- End flange of the eccentric sleeve that carries a rotary table's worm shaft. It backs a thrust bearing, serves to turn the sleeve by hand and holds the vernier for the dial.
- Datum: the shaft's axis and the sleeve's end face, outwards positive.
- Sleeve: 56 mm across, its axis 7 mm to one side. Three M6 threads, 13 mm deep, on 26 mm radius about the shaft: one towards the sleeve's axis, the others 45° to each side.
- Housing face at -0.1 mm; the part turns past it by 105°.
- Shaft 20 mm. Thrust bearing 20 × 35 × 10, outer face at 25.9 mm, held by a lock nut.
- Dial: 132 mm across, from 26.2 mm outwards, 240 lines of 1′. Reading wanted: 10″.
- Inward thrust: up to 3.6 kN.
- Turned with a 6 mm tommy bar; wet with coolant.
- One per table, 40 tables a year.

To split the dial's 1′ into 10″, the vernier needs six spaces over eleven of the dial's. Each space is 11 × 1.5° / 6 = 2.75°. The seven lines are engraved at the edge of a 132 mm rim, level with the dial and 0.3 mm from it.

The part is turned from C45 on the shaft's axis, not the sleeve's, because dial and bearing run there. It is blackened.

A recess 36 mm wide and 10 mm deep sinks the thrust bearing flush with the face. Behind it, 15.9 mm of solid steel passes the 3.6 kN straight to the sleeve's end. The 22 mm bore clears the shaft by 1 mm.

Three M6 screws sit in counterbores 11 mm deep, so their heads stay below the face that the dial passes. The rim is 16 mm thick, enough for a 7 mm radial hole, 14 mm deep, for the tommy bar. An 84 mm hub stands between the rim and the housing.

The part in FreeCAD (millimetres):

```python
"""Sleeve flange.

z runs outwards along the shaft's axis; the sleeve's end face lies at z = 226.1 and its axis at x = -7.
With the worm in mesh and the table level, straight up is at ECCENTRIC_ANGLE - 90, that is 165 degrees from +x.
"""

import math

import FreeCAD as App
import Part
from FreeCAD import Vector

Z = Vector(0, 0, 1)


def polar(r, angle, z=0):
    return Vector(r * math.cos(math.radians(angle)), r * math.sin(math.radians(angle)), z)


ARM_END = 226
ECCENTRIC_ANGLE = 255
DIAL_D = 132
FLANGE_END = 252
LINE_DEPTH = 0.12
EDGE = 0.5  # broken edges


def cut_ticks(shape, r, z, ticks):
    """Engraves (angle, length) ticks, as vees of 90 degrees, on a drum of radius r, along z from its edge."""
    points = [Vector(r + LINE_DEPTH, -2 * LINE_DEPTH, z), Vector(r - LINE_DEPTH, 0, z), Vector(r + LINE_DEPTH, 2 * LINE_DEPTH, z)]
    vee = Part.Face(Part.makePolygon(points + points[:1]))
    return shape.cut([vee.extrude(Vector(0, 0, length)).rotated(Vector(0, 0, 0), Z, a) for a, length in ticks])


def graduation(count, start, step, lengths=(5.5, 4.5, 3)):
    return [(start + k * step, lengths[0 if k % 10 == 0 else 1 if k % 5 == 0 else 2]) for k in range(count)]


SLEEVE_END = ARM_END + 0.1
FLANGE_SCREWS = [polar(26, a) for a in (135, 180, 225)]
FLANGE_TICKS = graduation(7, ECCENTRIC_ANGLE - 45, 1.5 * 11 / 6, (-5.5, -4, -4))  # vernier to 10 seconds

# (radius, z) outlines: the bore upwards, the outside downwards
inside = [
    (22 / 2 + EDGE, SLEEVE_END),
    (22 / 2, SLEEVE_END + EDGE),
    (22 / 2, FLANGE_END - 10 - EDGE),
    (22 / 2 + EDGE, FLANGE_END - 10),
    (36 / 2, FLANGE_END - 10),
    (36 / 2, FLANGE_END - EDGE),
    (36 / 2 + EDGE, FLANGE_END),
]
outside = [
    (DIAL_D / 2 - EDGE, FLANGE_END),
    (DIAL_D / 2, FLANGE_END - EDGE),
    (DIAL_D / 2, FLANGE_END - 16 + EDGE),
    (DIAL_D / 2 - EDGE, FLANGE_END - 16),
    (84 / 2, FLANGE_END - 16),
    (84 / 2, SLEEVE_END + EDGE),
    (84 / 2 - EDGE, SLEEVE_END),
]
section = [Vector(r, 0, z) for r, z in inside + outside]
flange = Part.Face(Part.makePolygon(section + section[:1])).revolve(Vector(0, 0, 0), Z, 360)

holes = []
# screws
for p in FLANGE_SCREWS:
    top = p + Vector(0, 0, FLANGE_END)
    holes.append(Part.makeCylinder(6.6 / 2, FLANGE_END - SLEEVE_END, top, -Z))
    holes.append(Part.makeCylinder(11 / 2, 11, top, -Z))
# tommy bar
holes.append(Part.makeCylinder(7 / 2, 14, polar(DIAL_D / 2, ECCENTRIC_ANGLE - 90, FLANGE_END - 10), polar(-1, ECCENTRIC_ANGLE - 90)))
flange = flange.cut(holes)

flange = cut_ticks(flange, DIAL_D / 2, FLANGE_END, FLANGE_TICKS)

result = flange.removeSplitter()
Part.show(result)
```
